A fork holds the front idler wheel of a rubber track, and it needs two identical arms, one each side. Measured from the idler's axis and the track's centre plane: your arm's inner face lies 32 mm from the centre plane, the track's horns reach out to 27 but come no nearer the axis than 76, and the fork's cross plate begins 108 behind the axis. That plate is 58 high and as wide as you need. The idler is 200 in diameter: its hub, 68 across, reaches 25 from the centre plane, and its rim, from a radius of 88 outward, reaches 11. Stay within 80 of the centre plane.

The axle ends at the arms and has an M16 thread in each end; leave room for a socket on the bolt. When the machine climbs a step, one arm takes 2.1 kN upward at the axle. In skid turns it takes 0.5 kN sideways. Everything is caked in mud. Yearly need: 1,200.

Sideways load decides the section. A flat bar of 54 × 4.76 mm would see 0.5 kN × 108 mm on 204 mm³, or 265 MPa, where it meets the cross plate, and S235 yields at 235. Bending flanges of 25 mm along both edges turns it into a channel, and the same load makes about 40 MPa.

The flanges point outward, because inward they would run into the idler: its hub turns only 7 mm from the web, and flanges 25 mm deep, web included, would hit it and clear the rim by less than 1 mm. The horns are no danger, since they stay 76 mm from the axis and the arm reaches only 27 mm above and below it. The flanges start 20 mm behind the axis, so a socket gets on the M16 bolt. From there forward the arm is a flat round nose of 25 mm radius with a 17.5 mm hole. Its neck is 30 mm high, and 0.5 kN × 20 mm makes 88 MPa there.

Laser and press brake do it in one blank with two bends, and the square rear end is welded to the cross plate.

The model, in CadQuery:

```python
"""Fork arm. A channel with a round nose; its flanges point outward, along +z.
The origin is the idler's axis on the arm's inner face, 32 from the track's centre plane; +x points back to the cross plate."""

import cadquery as cq

STOUT = 4.76
BEND_R = {STOUT: 6}
CLEAR = {4: 4.5, 5: 5.5, 6: 6.6, 8: 9, 10: 11, 12: 13.5, 16: 17.5, 20: 21}
FORK_L = 108
FORK_H = 54
FORK_FLANGE = 25
FORK_NOSE = 25
FORK_START = 20


def trough(width, bottom, radius):
    """A block along the arm with its two long lower edges rounded."""
    return (
        cq.Workplane("XY", origin=(FORK_START, 0, bottom))
        .box(FORK_L - FORK_START, width, FORK_FLANGE - bottom, centered=(False, True, False))
        .edges("|X and <Z")
        .fillet(radius)
    )


channel = trough(FORK_H, 0, BEND_R[STOUT] + STOUT).cut(
    trough(FORK_H - 2 * STOUT, STOUT, BEND_R[STOUT])
)
nose = cq.Workplane("XY").circle(FORK_NOSE).circle(CLEAR[16] / 2).extrude(STOUT)
arm = channel.union(nose)

result = arm
```
